On a foam cutter's lifting carriage, an upright mast holds the ends of two hot wires. The mast stands beside the carriage plate, and this part joins the two.

Heights are from the carriage plate's lower edge:

- Carriage: M6 screws on one vertical line at 12.5, 47.5, 142.5 and 177.5 mm. The plate ends 12.5 mm outside that line, and is 190 mm high there.
- Mast: slotted aluminium profile, 20 x 20 mm, taking M5 slot nuts. Its centre line is 42 mm outside the screw line, and it lies against this part's front.
- Load: the wires pull 60 N sideways toward the work, 51 mm in front of the face that the mast lies on.
- The mast must be set upright at assembly.
- Make 80 a year.

A flat plate is enough. The wires' pull acts about 54 mm in front of its middle, so it bends the plate by 60 x 54 = 3.2 N m where it leaves the carriage. A section 190 high and 6 thick has a modulus of 1,140 mm³, which gives 2.8 MPa. Over the 30 mm from the carriage's edge to the mast, that moves the wires only about 0.02 mm.

The arm uses the full 190 mm of height, so its two mast holes can stand 150 apart, at 20 and 170. It is 65 wide, from 12.5 inside the screw line to just past the mast.

The four carriage holes are 7 mm for M6 and the mast's are 6 for M5. This play is what sets the mast upright before tightening. Outline and holes all come from one laser cut in 6061, with nothing to drill or bend.

The part in CadQuery (millimetres):

```python
"""Mast arm, lying flat: x is the height above the carriage plate's lower edge, and y the distance from the carriage's middle.
The carriage's screw line lies at y = 132.5."""

import cadquery as cq

SIDE_Y = 1580  # middle of the wires to the middle of the carriage
SKIN = 6
BLOCK_BOLTS = 35
EDGE_R = 3
TOWER_ROD_V = 115
CARRIAGE_BLOCKS = [(30, TOWER_ROD_V), (160, TOWER_ROD_V), (95, -TOWER_ROD_V), (190, -TOWER_ROD_V)]
WIRE_L = 2743
ARM_H, ARM_V, ARM_MAST_US = 190, (120, 185), (20, 170)
MAST = 20
INSULATOR_T = 6
SPACER_L = 18
MAST_V = SIDE_Y - WIRE_L / 2 - INSULATOR_T - SPACER_L - MAST / 2
BOTH = (-1, 1)


def square(a, b=None, at=(0, 0)):
    """The four corners of a bolt pattern."""
    return [(at[0] + i * a / 2, at[1] + j * (b or a) / 2) for i in BOTH for j in BOTH]


FLOOR_CLEAR = 7  # for M6, with play to set the mast upright
CARRIAGE_SCREWS = [p for block in CARRIAGE_BLOCKS for p in square(BLOCK_BOLTS, at=block)]
ARM_SCREWS = [(u, v) for u, v in CARRIAGE_SCREWS if v > ARM_V[0]]

result = (
    cq.Workplane("XY")
    .box(ARM_H, ARM_V[1] - ARM_V[0], SKIN)
    .edges("|Z")
    .fillet(EDGE_R)
    .translate((ARM_H / 2, sum(ARM_V) / 2, 0))
    .faces(">Z")
    .workplane(origin=(0, 0, 0))
    .pushPoints(ARM_SCREWS)
    .hole(FLOOR_CLEAR)
    .faces(">Z")
    .workplane(origin=(0, 0, 0))
    .pushPoints([(u, MAST_V) for u in ARM_MAST_US])
    .hole(SKIN)
)
```
